Double-acting piston for a 63 mm bore, 1,500 a year.
- The covers' stop faces are 110 mm apart and the stroke is 80 mm. Each stop face has a 32 mm pocket in the middle, which takes the cushion sleeve.
- Each face carries a rubber buffer 45 × 26 × 5 mm, which must be able to give 2 mm and bulge.
- A cushion sleeve goes on each face. Its neck is 25.96 mm across and 7.5 mm long, and the shoulder above the neck keeps the buffer in.
- One M8 screw clamps sleeves, piston and piston rod with 12.5 kN; no air may pass along it. It enters from the rear, the side away from the piston rod, and its shank is plain where it passes the rear seat.
- Bought rings: two lip seals 63 × 53 × 4.25, a split wear ring 63 × 60 × 8.8, and a magnet 59.6 × 52 × 4.8 in two halves, which should sit at mid-length. An O-ring 8 × 2 goes on the screw's shank.
- Pressure 10 bar, proof 15 bar, from either side. The metal must never touch the bore.

110 − 80 leaves 30 mm over the buffers. With each standing 2 mm proud, the piston is 26 mm thick. I turn it from 6061-T6 bar, which keeps the moving mass low.

Each face has a 49 mm recess, 3 mm deep, so a buffer 42 mm across has 3.5 mm all round to bulge into. A 26 mm seat goes 2.5 mm deeper for the sleeve's neck; that puts the sleeve's shoulder level with the buffer's top. Between the two seats 15 mm of solid core takes the clamping.

Before this is made, the buffer must go down from 45 to those 42 mm. I ask its designer for that, because a 45 mm buffer can't give its full 2 mm here. Rubber keeps its volume: outside the cover's 32 mm pocket, 2 mm of give displaces 1,570 mm³ of a 45 mm buffer, and the recess has 890 mm³ free round it, so it jams at about 1.4 mm. A recess with room enough for it would be 52 mm across, which leaves only 0.5 mm of wall to the floor of the seal groove. With 42 mm, 1,160 mm³ has 1,500 mm³ to go to. That makes the buffer about a quarter softer, some 4.4 instead of 6 kN/mm, and it takes the end blow (1.3 J, with 2.9 kN of thrust and weight behind it) in about 1.7 mm.

The outside is 62.4 mm, so the wear ring runs on the bore and the metal stays clear. The magnet halves go in from the sides, in a groove under the wear ring, which then holds them. The lip seals lie outermost, 2.5 mm from each face.

An O-ring recess, 11.2 × 3 mm, under the rear seat seals the 8.4 mm screw hole.

CAD program (build123d, mm):

```python
"""Piston. The face on the piston rod's side is z = 0; the rear face is on top."""

import math
from build123d import *

DRILL_POINT = 140
EDGE = 0.4  # edge break
LEAD_IN = 0.5
SEAL_LEAD_ANGLE = 30  # where a seal enters
BORE, STROKE = 63, 80
HOUSING_H = 140
SPIGOT_H = 15
BUFFER_T = 5
BUFFER_PROUD = 2
BUFFER_RECESS_D, BUFFER_RECESS = 49, BUFFER_T - BUFFER_PROUD  # with room for a 42 mm buffer to bulge
PISTON_D, PISTON_T = 62.4, HOUSING_H - 2 * (SPIGOT_H + BUFFER_PROUD) - STROKE
SEAL_GROOVE_D = 53
SEAL_GROOVE_W = 4.5
PISTON_LAND = 2.5
WEAR_GROOVE_D, WEAR_GROOVE_W = 60, 9
MAGNET_GROOVE_D = 52
MAGNET_GROOVE_W = 5
SLEEVE_SEAT_D, SLEEVE_SEAT = 26, 5.5
PISTON_HOLE = 8.4
CENTRE_SEAL_D, CENTRE_SEAL_DEPTH = 11.2, 3  # O-ring recess


def facing(point, normal):
    """A place on a face, with z out of the metal."""
    return Plane(origin=point, z_dir=normal).location


def half_section(*points):
    """An outline of (radius, z), to revolve about z."""
    return Face(Wire.make_polygon([(r, 0, z) for r, z in points]))


def ring_section(inner_d, outer_d, z0, z1):
    return half_section((inner_d / 2, z0), (outer_d / 2, z0), (outer_d / 2, z1), (inner_d / 2, z1))


def ramp(across, angle=SEAL_LEAD_ANGLE):
    """Length of a seal's lead-in."""
    return across / math.tan(math.radians(angle))


def tip(d):
    """Length of a drill's point."""
    return d / 2 / math.tan(math.radians(DRILL_POINT / 2))


def hole(*steps, mouth=0.0, pointed=False, for_seal=False):
    """Cuts a hole of (diameter, depth) steps at the current locations, with a chamfered mouth."""
    top = ramp(mouth) if for_seal else mouth
    points = [(0, 0)] + ([(steps[0][0] / 2 + mouth, 0)] if mouth else [])
    for d, depth in steps:
        points += [(d / 2, -top), (d / 2, -depth)]
        top = depth
    points.append((0, -top - (tip(steps[-1][0]) if pointed else 0)))
    add(Solid.revolve(half_section(*points), 360, Axis.Z), mode=Mode.SUBTRACT)


PISTON_GROOVES = [  # diameter, middle, width
    (SEAL_GROOVE_D, PISTON_LAND + SEAL_GROOVE_W / 2, SEAL_GROOVE_W),
    (WEAR_GROOVE_D, PISTON_T / 2, WEAR_GROOVE_W),
    (MAGNET_GROOVE_D, PISTON_T / 2, MAGNET_GROOVE_W),
    (SEAL_GROOVE_D, PISTON_T - PISTON_LAND - SEAL_GROOVE_W / 2, SEAL_GROOVE_W)]

with BuildPart() as piston:
    Cylinder(PISTON_D / 2, PISTON_T, align=(Align.CENTER, Align.CENTER, Align.MIN))
    chamfer(piston.edges().filter_by(GeomType.CIRCLE), LEAD_IN)
    for d, z, w in PISTON_GROOVES:
        revolve(ring_section(d, BORE, z - w / 2, z + w / 2), Axis.Z, mode=Mode.SUBTRACT)
    for z, way in ((0, -1), (PISTON_T, 1)):
        with Locations(facing((0, 0, z), (0, 0, way))):
            hole((BUFFER_RECESS_D, BUFFER_RECESS))
        with Locations(facing((0, 0, z - way * BUFFER_RECESS), (0, 0, way))):
            hole((SLEEVE_SEAT_D, SLEEVE_SEAT - BUFFER_RECESS), mouth=EDGE)
    with Locations((0, 0, PISTON_T - SLEEVE_SEAT)):
        hole((CENTRE_SEAL_D, CENTRE_SEAL_DEPTH), (PISTON_HOLE, PISTON_T), mouth=LEAD_IN, for_seal=True)

result = piston.part
```
